Four of these hold a spraying drone above its two skids, so we'll buy or make 40,000 a year. Each leg leans inward by 9°. Take the skid's axis as zero and measure along the leg.

The foot joint accepts a 22 mm round end, which stands on a floor at 12; an M4 bolt crosses it at 30, in the plane of the lean. A brace joint slides round the leg at 144 with another M4 bolt in the same direction. At the top, a socket of 22.1 mm bore covers the last 52 mm below the frame's floor, which the leg's axis meets at 462.7. An M4 bolt crosses there at 430.7, fore and aft. The leg mustn't touch the frame's floor.

In the worst landing the skid pushes straight up with 440 N per leg. Mud, stubble and crop chemicals are normal.

All three joints grip a 22 mm round, so the leg stays a straight tube: 6061-T6, 1.5 mm wall, sawn to 442.7 mm. Square-cut, its upper edge still clears the sloping meeting with the frame's floor by about 6 mm.

The lean turns the vertical push into bending. Where the leg enters the socket, the lever is 411 mm × sin 9° = 64 mm, so 440 N gives 28 N m. The tube's modulus is 464 mm³, hence 61 MPa, a quarter of yield.

The top hole runs fore and aft, through the sides that this bending leaves almost unstressed. The two lower holes do cut the stressed sides, but at 144 mm the moment has dropped to 10 N m, about 30 MPa on what is left. All three are 4.5 mm, drilled in a jig because their directions differ by 90°. Anodising guards against the chemicals.

The part in CadQuery (millimetres):

```python
"""Leg."""

import math
import cadquery as cq

CLEAR = {3: 3.4, 4: 4.5, 5: 5.5, 6: 6.6}  # clearance holes, ISO 273
FLOOR_Z = 475
SKID_Z = 18
SPLAY = 9
LEG_D, GEAR_WALL, LEG_START, LEG_TOP_GAP, BRACE_AT = 22, 1.5, 12, 8, 144  # along the leg from the skid's axis
TEE_BOLT = 30
SOCKET_BOLT = 32


def cos(degrees):
    return math.cos(math.radians(degrees))


LEG_REACH = (FLOOR_Z - SKID_Z) / cos(SPLAY)


def holes(diameter, centres, on):
    return cq.Workplane(on).pushPoints(centres).circle(diameter / 2).extrude(LEG_D, both=True)


leg = (
    cq.Workplane("XY")
    .workplane(offset=LEG_START)
    .circle(LEG_D / 2)
    .circle(LEG_D / 2 - GEAR_WALL)
    .extrude(LEG_REACH - LEG_TOP_GAP - LEG_START)
    .cut(holes(CLEAR[4], [(0, TEE_BOLT), (0, BRACE_AT)], "YZ"))
    .cut(holes(CLEAR[4], [(0, LEG_REACH - SOCKET_BOLT)], "XZ"))
)

result = leg
```
